This part closes the top of a small quadcopter's body over its battery. Sizes are in mm; x is across, y runs to the tail, z is up from the floor.

- The body's outline runs from y -44.5 to 38.2. It is 51.4 wide at y -15 and 43.6 at y 0, with 1.1 walls.
- The walls' top edge is an arc of radius 252, highest (z 30.3) at y -3.
- The battery, 32 wide with its top at z 29.9, slides in from the tail on runners that make its foot 34 wide, and ends at y -20. Warm air must get out above it.
- A deck, underside at z 18.8, has four openings free for this part: x 18.85 to 21.05 on both sides, 8.6 long, at y ±17.
- An upright circuit board at y -35, 24 wide with its top at z 25.6, must not rise.
- Propellers sweep above z 36.
- Pupils take the part off often, by fingernail, without tools. For the nail, the wall at +x has a notch in its top edge, 9 long and 0.9 deep, at y 0.
- 3,000 a year.

At the tail the wall has dropped to z 26.9, three millimetres below the battery's top. A plain cover along the wall would foul it, so a 1.5 mm plate follows the arc and a crest 36.4 mm wide rises from it to z 34.2, still clear of the propellers. The tail is cut out for the battery, with a 24 x 1.5 mm air outlet above.

Frequent removal rules out screws. Four hooks, 1.3 mm thick, hang through the deck's openings and catch 0.75 mm under its edge. Over a free length of 11.3 mm that strains them by 1.5 x 1.3 x 0.75 / 11.3² = 1.1%, which ABS takes repeatedly. Their barbs slope at 40 degrees, so a lift at the edge releases them. Hooks 8 mm wide would fill the openings, but the two on one side would take 19 N of lift, which is hard on a pupil's fingernail. So they are 4 mm wide: each, on average 1.2 thick, pushes back with 2300 x 4 x 1.2³ x 0.75 / (4 x 11.3³) = 2.1 N, and at a friction of 0.3 the slope turns that into 4.8 N of lift, or about 10 N for the two on one side. The width leaves the strain as it is. The hooks start at z 30.6, 0.2 mm under the plate's top at the rear ones' ends; from z 30.8 their roots would come level with it.

Ribs inside guide the battery, stiffen the hooks' roots and stand 0.25 mm over the upright board. The four that run across hang to 0.45 mm above the battery. Unbroken, they would leave the warm air only 26 x 0.45 = 12 mm² between the guiding ribs, on its way to an outlet of 36 mm². So they are cut away in the middle, as far as the line of the guiding ribs, and their ends brace the crest's sides at the hooks. At the foremost, where the roof is lowest, the air then has 26 x 1.4 = 36 mm², as much as the outlet. Short lips inside the walls place the lid. It is injection moulded, with a slide on each side for the barbs.

CAD program (FreeCAD, mm):

```python
"""Lid."""

import FreeCAD as App
import Part
from FreeCAD import Vector
from math import atan, cos, pi, radians, sin, tan

DRAFT = 0.6  # upright walls, ribs and hooks lean so that they leave the mould
LEAN = tan(radians(DRAFT))
SHUT = 4  # draft where one mould half shuts on the other
SKIN, WEB = 0.9, 1.1  # floors and covers; ribs at their roots
SIDES = (-1, 1)
NOSE = [(7.7, -44.5), (12.8, -39.5), (18.2, -37.5)]
CHEEK, SHOULDER, WAIST, HIP, HAUNCH = (22.8, -26.8), (25.7, -15), (21.8, 0), (23.9, 11.8), (22, 27.5)
TAIL_CORNER, TAIL = (18.4, 38.2), (0, 32.6)
CORNER_R = 1.0
BELLY_Z = 10.5
WALL = 1.1  # at its free edges
ARCH = (-3, 30.3, 252)  # top edge of the wall: y and z of its summit, radius
DECK_Z = 18.8  # underside of the deck between board and battery
DECK_TOP = DECK_Z + SKIN
NOSE_FLOOR = BELLY_Z + WALL
ARM_Z = 14.6
LID_T, LID_Z = 1.5, 26
CREST, CREST_W = (12, 34.2, 244), 36.4  # y and z of its summit, radius; width
LID_RIB_X, LIP_H, SIDE_LIP, OUTLET = 13.5, 1.5, 14, (24, 1.5)  # warm air leaves over the pack
HOOK_X, HOOK_YS, HOOK_W, HOOK_T, HOOK_TIP = 21, (-17, 17), 4, 1.3, 16.6
BARB, BARB_SLOPE = 0.8, tan(radians(40))
BARB_Z = DECK_Z - (BARB - 0.05) * BARB_SLOPE
KEEPER_X = 8.5
PACK_W = 32
PACK_H = 10.2
PACK_PLAY = 0.25
BAY_TOP = DECK_TOP + PACK_H + PACK_PLAY
FLOOR_TOP = BELLY_Z + SKIN
COVER_PLAY = 0.2
CAMERA_Y = -39.1
CAMERA_PAD, PAD_SQUEEZE = (7, 7, 2.5), 0.8
VIDEO = (24, 0.8, 14)
VIDEO_CAN = (20, 2, 10.4)
VIDEO_BACK = CAMERA_Y + CAMERA_PAD[2] - PAD_SQUEEZE + VIDEO_CAN[1] + VIDEO[1]


def depth(side, p):
    """How far p lies inward of one side of the outline, and the direction inward."""
    start, mid, end = side
    a, b = Vector(*start, 0), Vector(*end, 0)
    if mid is None:
        along = (b - a).normalize()
        inward = Vector(-along.y, along.x, 0)
        return (p - a).dot(inward), inward
    m = Vector(*mid, 0)
    circle = Part.Circle(a, m, b)
    way = circle.Center - p
    bulge = 1 if (b - a).cross(m - a).z < 0 else -1
    return bulge * (circle.Radius - way.Length), way * (bulge / way.Length)


def foot(side, p, inset):
    """The point next to p on a side that is moved inward by inset."""
    d, inward = depth(side, p)
    return p + inward * (inset - d)


def corner_centre(before, after, inset, radius):
    """Centre of the rounding between two sides that are moved inward by inset."""
    p = Vector(*before[2], 0)
    target = None
    for _ in range(10):
        (d1, n1), (d2, n2) = depth(before, p), depth(after, p)
        det = n1.x * n2.y - n1.y * n2.x
        if target is None:
            target = inset + radius if det > 0 else inset - radius  # a hollow corner is rounded from outside
        e1, e2 = target - d1, target - d2
        p = p + Vector((e1 * n2.y - e2 * n1.y) / det, (n1.x * e2 - n2.x * e1) / det, 0)
    return p


def body_plan(z, inset=0, lean=0):
    """The body's outline at z, moved inward by inset, rounded, then moved inward by lean."""
    flip = lambda p: p and (-p[0], p[1])
    half = [
        (NOSE[0], None, NOSE[1]),
        (NOSE[1], None, NOSE[2]),
        (NOSE[2], CHEEK, SHOULDER),
        (SHOULDER, WAIST, HIP),
        (HIP, HAUNCH, TAIL_CORNER),
    ]
    sides = [(flip(NOSE[0]), None, NOSE[0])] + half + [(TAIL_CORNER, TAIL, flip(TAIL_CORNER))]
    sides += [(flip(end), flip(mid), flip(start)) for start, mid, end in half[::-1]]

    radius = CORNER_R if inset < WALL / 2 else CORNER_R / 2
    corners = []
    for before, after in zip(sides, sides[1:] + sides[:1]):
        centre = corner_centre(before, after, inset, radius)
        start, end = foot(before, centre, inset + lean), foot(after, centre, inset + lean)
        out = (start - centre) + (end - centre)
        mid = centre + out.normalize() * (start - centre).Length
        corners.append((start, mid, end))

    edges = []
    for i, side in enumerate(sides):
        start, end = corners[i - 1][2], corners[i][0]
        if side[1] is None:
            edges.append(Part.LineSegment(start, end).toShape())
        else:
            edges.append(Part.Arc(start, foot(side, (start + end) * 0.5, inset + lean), end).toShape())
        edges.append(Part.Arc(*corners[i]).toShape())
    return Part.Wire(edges).translated(Vector(0, 0, z))


def drafted(inset, z, to):
    """A prism of the body's outline that is widest at z and narrows toward to."""
    return Part.makeLoft([body_plan(z, inset), body_plan(to, inset, LEAN * abs(to - z))], True, True)


def tapered_bar(x, y, width, length, z, to):
    """A bar centred at x, y that is widest at z and narrows toward to."""
    loops = []
    for height, lean in ((z, 0), (to, LEAN * abs(to - z))):
        w, l = width / 2 - lean, length / 2 - lean
        points = [(x - w, y - l), (x + w, y - l), (x + w, y + l), (x - w, y + l), (x - w, y - l)]
        loops.append(Part.makePolygon([Vector(px, py, height) for px, py in points]))
    return Part.makeLoft(loops, True, True)


def under_arc(y, z, radius, width=200):
    """All that lies under an arc along the body whose summit is at y, z."""
    x, reach = -width / 2, 70
    end_z = z - radius + (radius**2 - reach**2) ** 0.5
    start, end = Vector(x, y - reach, end_z), Vector(x, y + reach, end_z)
    arc = Part.Arc(start, Vector(x, y, z), end).toShape()
    rest = Part.makePolygon([end, Vector(x, y + reach, z - 50), Vector(x, y - reach, z - 50), start])
    return Part.Face(Part.Wire([arc] + rest.Edges)).extrude(Vector(width, 0, 0))


def notch(width, z, to, y, reach):
    """An opening with shut-off draft, widest at z, from y toward the nose."""
    narrow = width - 2 * abs(to - z) * tan(radians(SHUT))
    points = [(-width / 2, z), (width / 2, z), (narrow / 2, to), (-narrow / 2, to), (-width / 2, z)]
    profile = Part.makePolygon([Vector(px, y, pz) for px, pz in points])
    return Part.Face(profile).extrude(Vector(0, -reach, 0))


def bay_notch():
    """Where the pack passes the lid's tail, too narrow for the runners of one that is upside down; over it, the air's outlet."""
    tail = TAIL_CORNER[1] + 4
    opening = notch(PACK_W + 2 * PACK_PLAY + 0.6, LID_Z - 1, BAY_TOP, tail, 12)
    return opening.fuse(notch(OUTLET[0], BAY_TOP, BAY_TOP + OUTLET[1], tail, 12))


def crest(inset=0):
    """The lid's raised middle: one section swept along an arc."""
    y, z, radius = CREST
    half, deep = CREST_W / 2 - 1.3 * inset, 12
    at = lambda px, pz: Vector(px, y, pz)
    low_left, low_right = at(-half - 0.2, z - deep), at(half + 0.2, z - deep)
    if inset:
        section = Part.makePolygon([low_left, low_right, at(half, z - inset), at(-half, z - inset), low_left])
    else:
        r = 0.5
        slope = atan(0.2 / deep)
        a = (pi / 2 + slope) / 2  # half the angle of the upper corners
        t = r / tan(a)
        gap = r / sin(a) - r
        side_x, side_z = half + t * sin(slope), z - t * cos(slope)
        mid_x, mid_z = half - gap * cos(a), z - gap * sin(a)
        section = Part.Wire([
            Part.LineSegment(low_left, low_right).toShape(),
            Part.LineSegment(low_right, at(side_x, side_z)).toShape(),
            Part.Arc(at(side_x, side_z), at(mid_x, mid_z), at(half - t, z)).toShape(),
            Part.LineSegment(at(half - t, z), at(t - half, z)).toShape(),
            Part.Arc(at(t - half, z), at(-mid_x, mid_z), at(-side_x, side_z)).toShape(),
            Part.LineSegment(at(-side_x, side_z), low_left).toShape(),
        ])
    centre, axis = Vector(0, y, z - radius), Vector(1, 0, 0)
    return Part.Face(section).rotated(centre, axis, -9).revolve(centre, axis, 24)


def lid_room():
    return drafted(WALL + 0.3, LID_Z, CREST[1]).common(crest(SKIN))


def hook(side):
    # Hangs from the lid through a window of the deck. Its barb slopes, takes up the play, and lets go when the lid's edge is lifted with about 10 N
    root = ARCH[1] + 0.3  # under the plate's top at the rear hooks too
    arm = tapered_bar(side * (HOOK_X + 0.1 - HOOK_T / 2), 0, HOOK_T, HOOK_W + 0.25, root, HOOK_TIP)
    barb = [(-0.5, HOOK_TIP), (-0.2, HOOK_TIP), (BARB, BARB_Z - 0.3), (BARB, BARB_Z), (-0.5, BARB_Z + (BARB + 0.5) * BARB_SLOPE)]
    half = HOOK_W / 2 - 0.2
    profile = Part.makePolygon([Vector(side * (HOOK_X + x), -half, z) for x, z in barb + barb[:1]])
    return arm.fuse(Part.Face(profile).extrude(Vector(0, 2 * half, 0)))


def make_lid():
    top = under_arc(ARCH[0], ARCH[1] + LID_T, ARCH[2] + LID_T).fuse(crest())
    lid = drafted(LEAN * (LID_Z - ARM_Z), LID_Z, CREST[1] + 1).common(top)
    for room in (under_arc(*ARCH), lid_room(), bay_notch()):
        lid = lid.cut(room)

    # hooks, and lips that stand inside the walls at the nose and at the waist
    hooks = [hook(side).translated(Vector(0, y, 0)) for side in SIDES for y in HOOK_YS]
    nose_z = ARCH[1] - (NOSE[0][1] - ARCH[0]) ** 2 / (2 * ARCH[2])
    lip_height = LIP_H + LID_T / 2
    nose_lip = Part.makeBox(
        2 * NOSE[0][0] - 2, SKIN, lip_height,
        Vector(1 - NOSE[0][0], NOSE[0][1] + WALL + 0.3, nose_z - LIP_H),
    )
    lip_z = ARCH[1] - LIP_H
    up = Vector(0, 0, lip_height)
    side_lips = Part.Face(body_plan(lip_z, WALL + COVER_PLAY)).extrude(up)
    side_lips = side_lips.cut(Part.Face(body_plan(lip_z, WALL + COVER_PLAY + SKIN)).extrude(up))
    side_lips = side_lips.common(
        Part.makeBox(2 * SHOULDER[0], SIDE_LIP, lip_height, Vector(-SHOULDER[0], -SIDE_LIP / 2, lip_z))
    )

    # ribs: two guide the pack from the tail on, four across, open in the middle for the warm air, stiffen the hooks' roots, two stand over the video module
    bars = []
    guide = TAIL_CORNER[1] - HOOK_YS[0]
    across = CREST_W / 2 - LID_RIB_X
    for side in SIDES:
        bars.append(tapered_bar(side * LID_RIB_X, HOOK_YS[0] + guide / 2, WEB - 0.1, guide, CREST[1], BAY_TOP))
        for y in HOOK_YS:
            for s in SIDES:
                bars.append(tapered_bar(
                    side * (LID_RIB_X + across / 2), y + s * HOOK_W / 2, across, WEB - 0.1, CREST[1], BAY_TOP + 0.2
                ))
        bars.append(tapered_bar(
            side * KEEPER_X, VIDEO_BACK - VIDEO[1] / 2, WEB, 4 * VIDEO[1], CREST[1], NOSE_FLOOR + VIDEO[2] + PACK_PLAY
        ))
    ribs = bars[0].multiFuse(bars[1:])
    ribs = ribs.common(crest(SKIN / 2)).common(drafted(WALL / 2, FLOOR_TOP, CREST[1]))

    return lid.multiFuse(hooks + [nose_lip, side_lips, ribs]).removeSplitter()


result = make_lid()
Part.show(result)
```
